- Leads exhaust gas out of the muffler of a small helicopter's two-stroke engine.
- The muffler is a cylinder 130 mm across that lies across the aircraft. Its axis is the datum. Gas must be drawn from inside its middle chamber, which is 110 mm long, and leave through the underside.
- The outlet must point down and aft.
- Spray equipment starts 155 mm aft of the axis and hangs to 182 mm below it. One of its plastic hoses loops further forward, to 103 mm aft of the axis and 133 mm below it. The gas stream must pass beneath.
- The ground is 278 mm below the axis; keep 130 mm clear of it.
- Hot, wet, oily gas, and constant vibration.
- The muffler is thin stainless sheet, and its hole is cut to suit the pipe.
- One per helicopter, 200 a year.

Stainless 304 tube resists the hot, acid gas and welds directly to a stainless muffler. I use 25 × 1.5 mm tube.

The pipe starts inside the chamber, 20 mm below the muffler's axis, and passes straight down through the wall, so the weld runs round a square, simple joint.

The pipe's mouth is 44 mm above the chamber's floor, so without a drain, water and oil would stand that deep before they spilled out. A 4 mm hole through one side of the pipe, 60 mm below the axis, lets them run out through the pipe. It faces along the muffler, where the floor is lowest, and its lower edge is 2 mm above the floor, so no more than 2 mm stays behind.

Below the muffler it bends 40° aft and ends 30 mm behind the axis and 117 mm below it. From there the stream's centre line falls 1.2 mm for each millimetre aft. At the spray equipment it is 117 + 1.2 × 125 = 267 mm down, or 85 mm beneath the lowest unit. At the front of the hose's loop it is 117 + 1.2 × 73 = 205 mm down, or 72 mm beneath the hose. The pipe's lowest edge stays about 150 mm off the ground.

The bend's 40 mm radius is only 1.6 diameters, so it is made over a mandrel to keep the tube from flattening. One bend is all it needs.

The part in CadQuery (millimetres):

```python
"""Tail pipe."""

import math
import cadquery as cq

MUFFLER_D = 130
TAIL_PIPE_PATH, TAIL_PIPE_R = [(0, -20), (0, -MUFFLER_D / 2 - 16), (30, -MUFFLER_D / 2 - 52)], 40  # (y, z)
DRAIN_D, DRAIN_Z = 4, -60  # just above the chamber's floor
PIPE_D, WALL = 25, 1.5

start, corner, end = TAIL_PIPE_PATH
bend = math.atan2(end[0] - corner[0], corner[1] - end[1])
setback = TAIL_PIPE_R * math.tan(bend / 2)  # from the corner to each end of the arc

path = (
    cq.Workplane("YZ")
    .moveTo(*start)
    .lineTo(corner[0], corner[1] + setback)
    .tangentArcPoint(
        (corner[0] + setback * math.sin(bend), corner[1] - setback * math.cos(bend)),
        relative=False,
    )
    .lineTo(*end)
)

pipe = (
    cq.Workplane("XY", origin=(0, start[0], start[1]))
    .circle(PIPE_D / 2)
    .circle(PIPE_D / 2 - WALL)
    .sweep(path)
)

drain = cq.Workplane("YZ", origin=(0, 0, DRAIN_Z)).circle(DRAIN_D / 2).extrude(20)
pipe = pipe.cut(drain)  # through one side only

result = pipe
```
